A power supply's 380 V DC bus needs a store that carries it through a mains dropout. The load is 380 W, and the bus may fall to 300 V. We need 10 ms, also with a part that is at the low end of its tolerance and has aged.

It stands on a 1.6 mm board. Datum: the board's upper face, midway between two 2 mm holes that are 10 apart, across the module. Neighbours leave 16.8 to the left, 18 to the right, 19 to the front and 22 to the rear. An insulated lid is 33 above the board, and thin wires cross about 30 up. Cooling air passes at up to 60 °C. 20,000 a year.

The dropout sets the value. From 380 V to 300 V, 270 µF gives up 7.3 J, or 19 ms at 380 W. With 20% off for tolerance, 20% for age and some 9 V of ripple, 10.8 ms remain. The next smaller value, 220 µF, would end near 8.5 ms.

An aluminium electrolytic is the sensible way to store that much on a board. I buy a snap-in can for 420 V and 105 °C, so it has 40 V in hand over the bus.

The can is 30 mm across and 25 mm high. The same volume at 25 mm across would be 36 mm high and hit the lid. The low can passes under the wires with 5 mm to spare, and leaves at least 1.8 mm of air on every side. Its two pins are 10 mm apart and reach 1.2 mm through the board for soldering.

The model, in FreeCAD:

```python
"""Bulk capacitor."""

import FreeCAD as App
import Part
from FreeCAD import Vector

BOARD_T = 1.6
LEAD_L = BOARD_T + 1.2
BULK = [(5, 0), (-5, 0)], 2


def leads(pattern, top=1):
    """A part's leads, from under the board up to its body."""
    places, hole = pattern
    return [
        Part.makeCylinder(hole / 2 - 0.1, LEAD_L + top, Vector(x, y, -LEAD_L))
        for x, y in places
    ]


can = Part.makeCylinder(15, 25)
rims = [e for e in can.Edges if isinstance(e.Curve, Part.Circle)]
can = can.makeFillet(1, rims)
can = can.multiFuse(leads(BULK)).removeSplitter()

result = can
Part.show(result)
```
